A linear module has a 62 mm wide slot along its top, and this part keeps dust out of it while a carriage runs through at 1 m/s for 5,000 km, in strokes of up to 760 mm. Its edges lie on 3 mm wide magnets, centred 34.2 mm either side of the slot's middle, which must hold it down. Inside the carriage it rises 10 mm over rollers 63 mm apart and is pressed flat again by rollers 127 mm apart, between side bars that leave 76 mm. Clamps hold its ends: two M4 screws 40 mm apart at one end, two M3 screws 42 mm apart at the other, 973 mm away. 300 a year.

The magnets call for a magnetic foil, and the travelling wave for one that springs back every time. Full-hard stainless 301 does both and doesn't rust. At 0.1 mm thick and bent to a 20 mm radius it sees 190,000 × 0.05 / 20 = 475 MPa, about half its yield; twice the thickness would double that. So it springs back, but it must also last: 5,000 km is 6.6 million full strokes, and each bends the foil both ways. Full-hard 301 bears that at about 0.4 of its 1,280 MPa strength, or 510 MPa, so the foil as drawn has only 7% in hand, too little for a cut edge. Before it is made, its thickness must come down to 0.08 mm, which brings the stress to 190,000 × 0.04 / 20 = 380 MPa.

It is cut 74 mm wide. That covers the magnets and leaves 1 mm to each side bar. One end has two 4.5 mm holes. The other has two open slots, 3.4 mm wide, which run 1.7 mm past the screws. That end is clamped last, with the strip smoothed flat, so errors in length don't turn into tension.

The part in CadQuery (millimetres):

```python
"""X dust strip. Cut flat, 986.6 long, with 976.1 from the two holes to the far screws' place in the slots.
Drawn as it lies on the module, sprung into the wave inside the carriage; not formed.
The origin is the middle of the module's underside, with x along the slot, so the flat strip's underside is at z = 62."""

import math
import cadquery as cq

CLEARANCE = {3: 3.4, 4: 4.5}
STRIP_THICK, STRIP_RADIUS = 0.1, 20
STRIP_TAKE_UP = 1.5
ROLLER_RIDE = 0.5
HEIGHT = 62
STRIP, STRIP_ENDS = 74, (-520, 465)
AT = -112
ROLLER = 10
LIFT_U, PRESS_U = 31.5, 63.5
RAMP_U = PRESS_U + math.sqrt(ROLLER_RIDE * (2 * STRIP_RADIUS - ROLLER - ROLLER_RIDE))
X_CLAMP = (15, 78)
X_CLAMP_HOLES = 40
X_FAR_CLAMP, X_FAR_CLAMP_HOLES = (9, 82), 42
PLATE_CORNER = 1.5
X_CLAMP_U = STRIP_ENDS[0] + X_CLAMP[0] / 2
X_FAR_CLAMP_U = STRIP_ENDS[1] - X_FAR_CLAMP[0] / 2


def across(u, pitch):
    return [(u, -pitch / 2), (u, pitch / 2)]


def strip_ramp():
    """Angle of the strip between a pressing roller and a lifting roller."""
    run, drop = RAMP_U - LIFT_U, 2 * STRIP_RADIUS - ROLLER
    straight = math.sqrt(run ** 2 + drop ** 2 - 4 * STRIP_RADIUS ** 2)
    return math.atan2(run, drop) - math.atan2(straight, 2 * STRIP_RADIUS)


def strip_bends(side):
    """Start, middle and end of each bend, on the face that far above the strip's middle line."""
    angle = strip_ramp()
    low = HEIGHT + STRIP_THICK / 2
    high = low + ROLLER
    valley, crest = side - STRIP_RADIUS, side + STRIP_RADIUS
    bends = [
        (AT - RAMP_U, low + STRIP_RADIUS, valley, (0, -angle / 2, -angle)),
        (AT - LIFT_U, high - STRIP_RADIUS, crest, (-angle, -angle / 2, 0)),
        (AT + LIFT_U, high - STRIP_RADIUS, crest, (0, angle / 2, angle)),
        (AT + RAMP_U, low + STRIP_RADIUS, valley, (angle, angle / 2, 0)),
    ]
    return [[(u + r * math.sin(a), z + r * math.cos(a)) for a in angles] for u, z, r, angles in bends]


end = STRIP_ENDS[1] - STRIP_TAKE_UP

# side view of the strip: along the underside, then back along the top
profile = cq.Workplane("XZ").moveTo(STRIP_ENDS[0], HEIGHT)
for first, middle, last in strip_bends(-STRIP_THICK / 2):
    profile = profile.lineTo(*first).threePointArc(middle, last)
profile = profile.lineTo(end, HEIGHT).lineTo(end, HEIGHT + STRIP_THICK)
for first, middle, last in reversed(strip_bends(STRIP_THICK / 2)):
    profile = profile.lineTo(*last).threePointArc(middle, first)
profile = profile.lineTo(STRIP_ENDS[0], HEIGHT + STRIP_THICK).close()

# open slots for the far clamp's screws
root = X_FAR_CLAMP_U - CLEARANCE[3] / 2 - STRIP_TAKE_UP
forks = (
    cq.Workplane("XY", origin=(0, 0, HEIGHT))
    .pushPoints(across((root + end) / 2, X_FAR_CLAMP_HOLES))
    .rect(end - root, CLEARANCE[3])
    .extrude(STRIP_THICK)
    .edges("|Z and <X")
    .fillet(PLATE_CORNER)
)

result = (
    profile.extrude(STRIP / 2, both=True)
    .copyWorkplane(cq.Workplane("XY"))
    .pushPoints(across(X_CLAMP_U, X_CLAMP_HOLES))
    .circle(CLEARANCE[4] / 2)
    .cutThruAll()
    .cut(forks)
)
```
